The forearm of a palletizing robot is a welded box; you design its side plate, used on both sides with outer faces 130 mm apart.

Datum is the elbow axis. The elbow hub there is 149.6 mm across. The wrist hub, 103.6 across, lies 1,200 ahead and 35 down. A tail floor's underside runs 16 above the axis, back to 256 behind it. Inside the plates, two thick cheeks hold a drive pin 400 behind the axis. They start 190 behind and rise to 192, and need a long weld to the plates.

At the end of the downward stroke the upper arm comes up to 17 above the axis, 260 ahead of it. Round the wrist axis, stay within 75 mm below and in front.

The wrist carries 206 kg, most of it 240 mm ahead of the wrist axis. The turning drive's peak torque pushes it sideways with 2,500 N, and it swings to and fro eight times a minute for years. 600 plates a year.

The sideways push is the main load, because the box is narrower than it is deep. It acts at the load, 1.44 m ahead of the elbow, and gives 3,600 N m there. Two plates 6.35 mm thick and some 265 mm deep there, 62 mm from the middle, see about 17 MPa. Welds raise that locally, so the outline avoids sudden steps.

The upper edge rises to 351 mm above the elbow and falls in long curves to the tip, 62 to 64 mm from the wrist axis. The lower edge arches to 86 mm above the axis some 290 mm ahead of the elbow, clear of the upper arm. Round the elbow hub a lobe of 88 mm radius leaves 13 mm of plate, and it runs into the lower edge with R 30. The tail slopes from 256 mm to 364 mm behind the axis, to overlap the cheeks.

S355 plate is laser cut, with holes of 150 and 104 mm that let the hubs slip in for welding. Outer edges are broken by 0.5 mm for the paint.

The part in FreeCAD (millimetres):

```python
"""Forearm side."""

import math
import FreeCAD as App
import Part
from FreeCAD import Vector

FOREARM, WRIST_DROP = 1200, 35
EDGE_BREAK = 0.5
T6 = 6.35
TIP_R = 62
ELBOW_LOBE_R = 88
FORE_SIDE, LOBE_BLEND = T6, 30  # the side plates, and the radius where their edge runs into the elbow's lobe
FORE_TOP = [(364, 170), (135, 351, 500), (-208, 351, 1500), (-578, 277, 2900), (-995, 130, 900)]  # then on to the tip
FORE_BELLY, THROAT_BEND = [(-760, 24, 1800), (-322, 86, 420)], (-217, 86, 420)  # from the tip
TAIL_FLOOR_Z = 16
TAIL_FLOOR_TO = 256
ELBOW_HUB_D = 150
HUB_PLAY = 0.4  # in the side plates' cut holes
ELBOW_HUB_R = (ELBOW_HUB_D - HUB_PLAY) / 2
THROAT_ANGLE, TAIL_FLOOR_FROM = 152, math.sqrt(ELBOW_HUB_R ** 2 - TAIL_FLOOR_Z ** 2)  # throat and tail floor are butt-welded to the elbow hub
WRIST_HUB_D = 104


def polar(radius, angle):
    return radius * math.cos(math.radians(angle)), radius * math.sin(math.radians(angle))


def spot(point):
    return Vector(point[0], 0, point[1])


def rounded(points):
    """Lines through the points (x, z), with an arc at each corner that has a radius (x, z, r)."""
    edges = []
    last = spot(points[0])
    for k in range(1, len(points)):
        corner = spot(points[k])
        if len(points[k]) < 3:
            edges.append(Part.LineSegment(last, corner).toShape())
            last = corner
            continue
        radius = points[k][2]
        back = (spot(points[k - 1]) - corner).normalize()
        on = (spot(points[k + 1]) - corner).normalize()
        half = back.getAngle(on) / 2
        leg, rise = radius / math.tan(half), radius / math.sin(half) - radius
        start, end = corner + back * leg, corner + on * leg
        middle = corner + (back + on).normalize() * rise
        edges.append(Part.LineSegment(last, start).toShape())
        edges.append(Part.Arc(start, middle, end).toShape())
        last = end
    return edges


def tangent(a, b):
    """The ends of the line that runs anticlockwise from circle a to circle b, each (x, z, r)."""
    way = math.atan2(b[1] - a[1], b[0] - a[0]) - math.acos((a[2] - b[2]) / math.dist(a[:2], b[:2]))
    return [Vector(c[0] + c[2] * math.cos(way), 0, c[1] + c[2] * math.sin(way)) for c in (a, b)]


def lobe_blend(a, b):
    """Start, middle and end of the arc under the line from a to b that runs into the elbow's lobe."""
    along = (b - a).normalize()
    down = Vector(along.z, 0, -along.x)
    if down.z > 0:
        down = down * -1
    depth = a.dot(down) + LOBE_BLEND
    reach = ELBOW_LOBE_R + LOBE_BLEND
    centre = down * depth - along * math.sqrt(reach ** 2 - depth ** 2)
    inward = centre * (-1 / reach)
    return [centre - down * LOBE_BLEND,
            centre + (inward - down).normalize() * LOBE_BLEND,
            centre + inward * LOBE_BLEND]


TIP = (-FOREARM, -WRIST_DROP)


def tip_corners():
    """The rounded corners above and below the tip."""
    tip = spot(TIP)
    edge = (tangent((*FORE_TOP[-1][:2], 0), (*TIP, TIP_R))[1] - tip).normalize()
    under = (tangent((*TIP, TIP_R), (*FORE_BELLY[0][:2], 0))[0] - tip).normalize()
    middle = (edge + under).normalize()
    corners = []
    for way in (edge, under):
        corner = tip + (middle + way) * (TIP_R / (1 + middle.dot(way)))
        corners.append((corner.x, corner.z, TIP_R - 6))
    return corners


def forearm_side_face():
    throat = lobe_blend(spot(THROAT_BEND), spot(polar(ELBOW_HUB_R, THROAT_ANGLE)))
    tail = lobe_blend(Vector(TAIL_FLOOR_TO, 0, TAIL_FLOOR_Z), Vector(TAIL_FLOOR_FROM, 0, TAIL_FLOOR_Z))
    edges = rounded([(tail[0].x, tail[0].z), (TAIL_FLOOR_TO, TAIL_FLOOR_Z), *FORE_TOP, *tip_corners(),
                     *FORE_BELLY, THROAT_BEND, (throat[0].x, throat[0].z)])
    edges.append(Part.Arc(*throat).toShape())
    edges.append(Part.Arc(throat[2], Vector(0, 0, -ELBOW_LOBE_R), tail[2]).toShape())
    edges.append(Part.Arc(tail[2], tail[1], tail[0]).toShape())
    return Part.Face(Part.Wire(edges))


def hub_hole(d, at=(0, 0)):
    return Part.makeCylinder(d / 2, FORE_SIDE + 2, Vector(at[0], -1, at[1]), Vector(0, 1, 0))


plate = forearm_side_face().extrude(Vector(0, FORE_SIDE, 0))

# the outer edges of both faces broken
rims = [e for e in plate.Edges if abs(e.Vertexes[0].Y - e.Vertexes[-1].Y) < 1e-6]
plate = plate.makeChamfer(EDGE_BREAK, rims)

result = plate.cut(hub_hole(ELBOW_HUB_D)).cut(hub_hole(WRIST_HUB_D, TIP))
Part.show(result)
```
